- Two of these carry each star detector of a space telescope, and there are two detectors: four a year.
- The detector sits in a round coil 100 across and 150 long. Together they weigh 3.05 kg.
- The coil's axis runs 112 above a flat platform and parallel to it. The two supports stand 85 apart along it.
- The platform is 8 mm plate and can be reached from behind.
- The detector is aligned first and then fixed for good. A later change replaces it with its supports.
- Launch: 20 g in any direction.
- Keep within 62 either side of the axis, and 175 above the platform.

The load is 3.05 × 20 × 9.81 = 600 N, so about 300 N for each support. I mill the saddle from 8 mm 6061-T6 plate as a closed ring on a foot. A split clamp could squeeze the coil and shift the alignment, while a 100.1 mm bore leaves just enough play to bond it once it is aligned.

The plate is 120 wide with a round top, which leaves 10 mm round the bore and a height of 172. A 56 × 30 window below takes out weight.

The window is also the plate's weakest section. If one saddle stood alone and took its 300 N along the axis, the metal beside the window would see about 39 MPa, far below yield. Two M4 threads in the foot, 80 apart, take screws from behind the platform, so the whole detector comes off without disturbing its bond.

Those screws, not the window, are the weak spot. In the same case the foot tips on its edge, only 4 mm from their line, and each screw is pulled with 300 × 112 / 4 / 2 = 4.2 kN. An M4 of class 8.8 yields at 5.6 kN and holds, so the screws must be of at least that class. In place, the bonded coil keeps both saddles upright and eases the pull.

The model, in build123d:

```python
"""Detector saddle, drawn lying down: Y is the height above the platform, and Z runs along the coil's axis."""

import math
from functools import cache
from build123d import *

def both(*values):
    return [sign * v for v in values for sign in (-1, 1)]


def grid(xs, ys):
    return [(x, y) for x in xs for y in ys]


PITCH = {2.5: 0.45, 3: 0.5, 4: 0.7, 5: 0.8, 6: 1, 8: 1.25}
BOND = 0.1
HIGH_BEAM = 112
STAND = (70, 146, 8)
FOCUS_COIL = (100, 150)
SADDLE_W = 120
CUT = Mode.SUBTRACT
UP = (Align.CENTER, Align.CENTER, Align.MIN)
ACROSS_Y = Plane.ZX  # its points are (z, x), and it looks along +Y


def rods(d, z0, z1, points=((0, 0),), plane=Plane.XY, mode=Mode.ADD):
    with Locations(*(plane.location * Pos(x, y, min(z0, z1)) for x, y in points)):
        Cylinder(d / 2, abs(z1 - z0), align=UP, mode=mode)


def holes(d, z0, z1, points=((0, 0),), plane=Plane.XY):
    rods(d, z0, z1, points, plane, CUT)


def tapped(d, face, floor, points=((0, 0),), plane=Plane.XY):
    """Blind threads, drilled three pitches deeper."""
    holes(d, face, floor, points, plane)
    holes(d - PITCH[d], floor, floor + math.copysign(3 * PITCH[d], floor - face), points, plane)


def discs(d, points, mode=CUT):
    with Locations(*points):
        Circle(d / 2, mode=mode)


def windows(size, points, radius=5, mode=CUT):
    with Locations(*points):
        RectangleRounded(size[0], size[1], radius, mode=mode)


SADDLE_FEET = both(40)


@cache
def make_detector_saddle():
    with BuildPart() as part:
        with BuildSketch():
            Rectangle(SADDLE_W, HIGH_BEAM, align=(Align.CENTER, Align.MIN))
            discs(SADDLE_W, [(0, HIGH_BEAM)], Mode.ADD)
            discs(FOCUS_COIL[0] + BOND, [(0, HIGH_BEAM)])
            windows((56, 30), [(0, 30)], 10)
        extrude(amount=STAND[2])
        tapped(4, 0, 10, grid((STAND[2] / 2,), SADDLE_FEET), ACROSS_Y)
    return part.part


result = make_detector_saddle()
```
